- Gathers the light of one LED into a beam of 25 to 40 degrees.
- Datum: top of the LED's body, which is 8 mm across. On it stands a clear dome of 2.7 mm radius; the light comes from a 1.4 mm square at the dome's centre. The lens must put no load on the LED.
- Holder: an 8.15 mm bore, ending at height 0.7, does the centring. Above it a cone opens from radius 5.4 at height 1.1 to 8.8 at 8.2, where a flat ring, 20 mm across, carries the lens. One notch in the ring, 4.8 mm wide and 3.3 mm deep, is free for use.
- Front plate: underside at height 9.4, 1.2 mm thick, with an 18 mm window. It presses on the lens with up to 46 N.
- Surroundings at about 65 °C.
- 800,000 a year, four in each lamp.

A plain lens over the dome would lose the wide rays, so this is a solid collimator. Middle rays meet a convex face at the end of a 5.1 mm deep pocket. Wide rays cross the pocket's wall and are turned forward at the bowl by total reflection. The beam is about 32 degrees by estimate, to be tested.

The pocket is 6 mm wide at its mouth and clears the dome by 0.3 mm. An 8 mm foot fits the bore and ends 0.1 mm above the LED. The load goes through a 1.2 mm rim into the holder. The face is 17.4 mm across, so the window can't push the lens off centre.

Acrylic is clear and stands 65 °C. The section reaches 6 mm on the axis and would sink if it were fed through a thin gate. It is therefore moulded through a pad 4.5 mm wide and 3 mm tall under the rim, which hides in the holder's notch.

The part in CadQuery (millimetres):

```python
"""Lens. A collimator that works by total reflection, for a beam of about 32 degrees. It hangs by its rim, clear of the LED.

The solid's z runs forward from the end of the foot, 0.1 mm above the top of the LED's body. PLATE_Z, FLOOR_Z, LED_Z and LENS_Z
are places in the lamp, counted backward from the front of its heatsink."""

from math import atan, cos, radians, sin, tan
import cadquery as cq

PLATE_T = 1.2
PLATE_Z = -0.3
WINDOW_D = 18
FLOOR_Z = 14.5
FILM_T = 0.1
LED_BOARD_T = 1.6
LED_D = 8
LED_H = 2.5
LED_Z = FLOOR_Z - FILM_T - LED_BOARD_T
LENS_FACE_D = WINDOW_D - 0.6  # free in the window, since the LED places the lens
LENS_D, LENS_RIM_T, LENS_DRAFT, FOOT_H, FOOT_GAP = 20, 1.2, 2, 0.7, 0.1
GATE_PAD_L, GATE_PAD_W, GATE_PAD_H, GATE_PAD_DRAFT = 6, 4.5, 3, 0.5
LENS_Z = LED_Z - LED_H - FOOT_GAP
LENS_RIM_Z = LENS_Z - PLATE_Z - PLATE_T - LENS_RIM_T
BOWL_POLES = (LED_D / 2, FOOT_H), (6.1, 2.7), (6.7, 5), (8, LENS_RIM_Z)
POCKET_R, POCKET_H, POCKET_BULGE = 3, 5.1, 0.6
EDGE = 0.3


def slope(angle):
    return tan(radians(angle))


rim_top, face, lean = LENS_RIM_Z + LENS_RIM_T, LENS_Z - PLATE_Z, slope(LENS_DRAFT)
pocket_end, bulge = (POCKET_R - POCKET_H * lean, POCKET_H), (0, POCKET_H - POCKET_BULGE)

# the bulge is a sphere centred on the axis
bulge_r = (pocket_end[0] ** 2 + POCKET_BULGE ** 2) / (2 * POCKET_BULGE)
half_angle = atan(POCKET_BULGE / pocket_end[0])
bulge_mid = (bulge_r * sin(half_angle), bulge[1] + bulge_r * (1 - cos(half_angle)))

lens = (
    cq.Workplane("XZ")
    .moveTo(*bulge)
    .threePointArc(bulge_mid, pocket_end)
    .lineTo(POCKET_R, 0)
    .lineTo(LED_D / 2, 0)
    .lineTo(*BOWL_POLES[0])
    .bezier(BOWL_POLES[1:], includeCurrent=True)
    .lineTo(LENS_D / 2, LENS_RIM_Z)
    .lineTo(LENS_D / 2 - LENS_RIM_T * lean, rim_top)
    .lineTo(LENS_FACE_D / 2, rim_top)
    .lineTo(LENS_FACE_D / 2 - PLATE_T * lean, face)
    .lineTo(0, face)
    .close()
    .revolve(360, (0, 0, 0), (0, 1, 0))
    .edges(">Z")
    .fillet(EDGE)
)

# a pad under the rim, through which the thick bowl is packed
gate_pad = (
    cq.Workplane("XY", origin=(LENS_D / 2 + EDGE - GATE_PAD_L / 2, 0, LENS_RIM_Z))
    .placeSketch(cq.Sketch().rect(GATE_PAD_L, GATE_PAD_W).vertices().fillet(EDGE))
    .extrude(-GATE_PAD_H, taper=GATE_PAD_DRAFT)
)

result = lens.union(gate_pad)
```
